Client screens hang on quick-release mounts at the corners of a site vehicle. Design the plate between the monitor and the sliding shoe of its mount. Datum: plate centre, y up.

- Monitor: VESA 75 or 100, M4 screws put in from behind, up to 5 kg, with its centre of mass 40 mm in front of the plate. Allow three times its weight for bumps.
- Its back may be flat, so nothing may stand out on that side.
- Shoe: 40 mm wide, 92 mm high, centred behind the plate, with M4 threads at x = ±9, y = ±16. The shoe is screwed on from the monitor's side.
- A driver must reach all the monitor's screws past the shoe.
- Seen by clients; used in rain. 20 a year.

A four-armed star, with its sides dished in to 41 mm from the centre, reaches both VESA patterns. I cut it from 4 mm 5052-H32. The tips have a 7 mm radius round the VESA 100 holes, so the star measures 114 mm across, and the arms grow wider toward the middle.

Bumps give 3 × 49 N × 40 mm = 5,900 N·mm. On the 100 mm pattern that is 29 N at each upper screw. It pulls the arm away from the shoe, so the arm hangs on the nearest shoe screw, 41 mm across and 34 mm down, which is 53 mm away. Even a strip 14 mm wide would see only about 42 MPa, and 5052-H32 yields at about 190 MPa.

The four shoe screws are countersunk to 9 mm from the monitor's side, so their heads lie flush and a flat back can rest on the plate. The nearest monitor holes are 17.5 mm outside the shoe, which leaves room for a driver.

The outline and VESA holes are laser cut; the shoe's holes are drilled and countersunk. Black powder coat gives the finish.

The part in CadQuery (millimetres):

```python
"""Monitor plate."""

import math
import cadquery as cq

vesa, star_tip, star_waist, star_t = (100, 75), 7, 41, 4  # VESA MIS-D
mount_screws = [(x, y) for x in (-9, 9) for y in (-16, 16)]
sink_d = 9
clear = {3: 3.4, 4: 4.5, 5: 5.5, 6: 6.6, 8: 9, 10: 11}

vesa_holes = [[(x * v / 2, y * v / 2) for x in (-1, 1) for y in (-1, 1)] for v in vesa]

tip, side = vesa[0] / 2, star_tip / math.sqrt(2)
turn = lambda x, y, k: ((x, y), (-y, x), (-x, -y), (y, -x))[k]

outline = cq.Workplane("XY").moveTo(tip + side, side - tip)
for k in range(4):
    outline = (
        outline
        .threePointArc(turn(star_waist, 0, k), turn(tip + side, tip - side, k))
        .threePointArc(turn(tip + side, tip + side, k), turn(tip - side, tip + side, k))
    )

result = (
    outline.close()
    .extrude(star_t)
    .faces(">Z").workplane(origin=(0, 0, star_t))
    .pushPoints(vesa_holes[0] + vesa_holes[1])
    .hole(clear[4])
    .faces(">Z").workplane(origin=(0, 0, star_t))
    .pushPoints(mount_screws)
    .cskHole(clear[4], sink_d, 90)
)
```
